- Keeps a range sensor's own light from reflecting off the window in front of it into its receiver.
- Datum: the circuit board's face, at the sensor's middle.
- Sensor: needs a space 5.3 wide, 2.9 high and 1.6 deep; emitter and receiver lie side by side along the width. Its view opens at 27°.
- Window: smoked plastic, inner face about 4.2 mm from the board.
- The window sits in a shell that arrives from above, sliding down parallel to the board, and may not catch. The shell's wall below the window passes over the part first, 3.3 mm from the board at a step 3 mm above its lower edge and 2.9 mm just below the window.
- Screw heads on the board begin 9 mm either side of the middle; 20 mm of height is free.
- The gap to the window varies by a tenth or two.
- Annual quantity: 3,000.

The light path must be closed at a gap that varies, so the part is soft. It stands 4.4 mm high against a gap of 4.2 and is pressed by about 0.2 mm. EPDM in black is opaque and keeps its spring for years.

Two tunnels run from the sensor to the window, parted by a web that is 1 mm thick at the sensor and 0.8 at the mouth. Together they widen to 7 x 4.4 mm at the mouth. The outer walls lean by at least 15°, more than half of the 27° view, so they do not cut into it.

Outside, the form shrinks from a foot of 12 x 15 mm to a tip of 8.6 x 6. The long slope at top and bottom, at 40° to the board, lets the edges of the shell's wall ride up and over. In passing, the wall presses the part down to 2.9 mm, by 1.5 mm or a third of its height; the web, which stands on the sensor and is only 2.8 mm high, is squeezed to 1.3 mm, by more than half, and pushes on the sensor. Whether it gives way unharmed and springs back to meet the window is still to be tried on first parts, by closing and lifting the shell many times. The foot, with a rim of 0.6 mm, gives an area for bonding to the board.

CAD program (FreeCAD, mm):

```python
"""Sensor baffle. Two light-tight tunnels from the range sensor to the window; the shell rides over its slope on closing."""

import math
import FreeCAD as App
import Part
from FreeCAD import Vector

RANGER = (5.3, 2.9, 1.6)
BAFFLE_FOOT, BAFFLE_RIM, BAFFLE_TIP, BAFFLE_H, BAFFLE_MOUTH, BAFFLE_WEB = (12, 15), 0.6, (8.6, 6), 4.4, (7, 4.4), 0.8  # its tip presses on the window


def edge(points):
    """A line through two points or an arc through three."""
    if len(points) == 3:
        return Part.Arc(*points).toShape()
    return Part.LineSegment(*points).toShape()


def face(outline):
    return Part.Face(Part.Wire(Part.sortEdges([edge(points) for points in outline])[0]))


def rounded(x, width, height, radius, z):
    """Outline of a rounded rectangle from x on, centred in y."""
    left, right, side = x + radius, x + width - radius, height / 2 - radius
    arcs = []
    for cx, cy, start in ((right, -side, 270), (right, side, 0), (left, side, 90), (left, -side, 180)):
        angles = [math.radians(start + turn) for turn in (0, 45, 90)]
        arcs.append([Vector(cx + radius * math.cos(a), cy + radius * math.sin(a), z) for a in angles])
    outline = []
    for arc, following in zip(arcs, arcs[1:] + arcs[:1]):
        outline += [arc, [arc[-1], following[0]]]
    return outline


def ruled_solid(strips):
    """Solid between two flat outlines, given as pairs of lower and upper edges."""
    faces = [Part.makeRuledSurface(edge(low), edge(high)) for low, high in strips]
    faces += [face(outline) for outline in zip(*strips)]
    shell = Part.makeShell(faces)
    shell.sewShape()
    return Part.makeSolid(shell)


# tunnel
sections = []
for z, (width, height), web in ((RANGER[2], RANGER[:2], BAFFLE_WEB + 0.2), (BAFFLE_H, BAFFLE_MOUTH, BAFFLE_WEB)):
    sections.append(rounded(web / 2, (width - web) / 2, height, 0.5, z))
tunnel = ruled_solid(list(zip(*sections)))

# baffle: the slope's flat sides, then the strips round its corners
fx, fy = BAFFLE_FOOT[0] / 2, BAFFLE_FOOT[1] / 2
tx, ty = BAFFLE_TIP[0] / 2, BAFFLE_TIP[1] / 2
r = 1
mid = r * (1 - math.sqrt(0.5))
foot_y = fx * (ty - r) / tx  # where the flat +-x sides end on the foot
tip_x = ty * (fx - r) / fy  # where the flat +-y sides end on the tip

slope = []
for s in (1, -1):
    slope.append(([Vector(s * fx, -foot_y, BAFFLE_RIM), Vector(s * fx, foot_y, BAFFLE_RIM)],
                  [Vector(s * tx, -(ty - r), BAFFLE_H), Vector(s * tx, ty - r, BAFFLE_H)]))
    slope.append(([Vector(-(fx - r), s * fy, BAFFLE_RIM), Vector(fx - r, s * fy, BAFFLE_RIM)],
                  [Vector(-tip_x, s * ty, BAFFLE_H), Vector(tip_x, s * ty, BAFFLE_H)]))

for sx, sy in ((1, 1), (-1, 1), (-1, -1), (1, -1)):
    def foot(x, y):
        return Vector(sx * x, sy * y, BAFFLE_RIM)

    def tip(x, y):
        return Vector(sx * x, sy * y, BAFFLE_H)

    foot_arc = [foot(fx, fy - r), foot(fx - mid, fy - mid), foot(fx - r, fy)]
    tip_arc = [tip(tx, ty - r), tip(tx - mid, ty - mid), tip(tx - r, ty)]
    if (sx, sy) == (1, -1):
        # this corner has no strip between its two arcs
        foot_split, tip_split = foot_arc[0], tip_arc[-1]
    else:
        foot_split = foot(fx, fx * ty / (tx - r))
        tip_split = tip(ty * fx / (fy - r), ty)
        slope.append(([foot_split, foot_arc[0]], [tip_arc[-1], tip_split]))
    slope.append(([foot(fx, foot_y), foot_split], tip_arc))
    slope.append((foot_arc, [tip_split, tip(tip_x, ty)]))

rim = face(rounded(-fx, BAFFLE_FOOT[0], BAFFLE_FOOT[1], r, 0)).extrude(Vector(0, 0, BAFFLE_RIM))
baffle = ruled_solid(slope).fuse(rim).removeSplitter()
baffle = baffle.cut(Part.makeBox(*RANGER, Vector(-RANGER[0] / 2, -RANGER[1] / 2, 0)))
baffle = baffle.cut([tunnel, tunnel.mirror(Vector(0, 0, 0), Vector(1, 0, 0))])

result = baffle.removeSplitter()
Part.show(result)
```
